We need a ring that carries thrust between a ball screw and the inner rings of its bearing pair. Each slide uses two identical ones: one between the screw's shoulder and the pair, one between the pair and the locknut. That makes 600 a year for 300 slides.

Measured along the screw from its shoulder: the shoulder is 16 mm across, with the ball track running out through it, and the journal beyond is 12 mm. The two bearings fill 3 to 19 mm. Their inner rings reach 17.1 mm in diameter; the outer rings begin at 17.5 mm and stand still. The housing is bored 24 mm around both places. The M12 x 1 thread runs from 20 to 30.5 mm, and the locknut is 20 mm across and 8 mm long.

Peak thrust is 2,020 N either way, plus the locknut's preload, at 3,000 rpm. It runs indoors, in the dry.

The first place fixes the length at 3 mm, from the shoulder to the bearing. The same length suits the second: the locknut then sits from 22 to 30 mm, wholly on its thread. So one part serves both.

The outside is 17 mm. That covers nearly the whole inner ring and stays clear of the outer one, which the 20 mm locknut would rub if it bore on the pair directly. The bore is 12.05 mm, so the ring slides onto the journal with little play.

At the shoulder the contact runs from 12.05 to 16 mm, about 87 mm², so peak thrust gives 2,020 / 87 = 23 N/mm², and somewhat more where the track cuts the face. C45 steel takes that and the preload easily, and resists denting at the track's edge better than aluminium.

I turn it from bar and grind it, because faces out of parallel would tilt the bearings and bend the screw. Blackening gives light protection against rust without adding noticeable thickness.

CAD program (OpenSCAD, mm):

```openscad
// Spacer 12.

$fn = 96;

eps = 0.01;

screw_journal = 12;
spacer_long = 3;
spacer_wall = 2.5;


// A tube along x from x0 to x1.
module barrel(d, x0, x1, bore) {
    translate([x0, 0, 0])
        rotate([0, 90, 0])
            difference() {
                cylinder(d = d, h = x1 - x0);
                translate([0, 0, -eps])
                    cylinder(d = bore, h = x1 - x0 + 2 * eps);
            }
}


barrel(screw_journal + 2 * spacer_wall, 0, spacer_long, bore = screw_journal + 0.05);
```
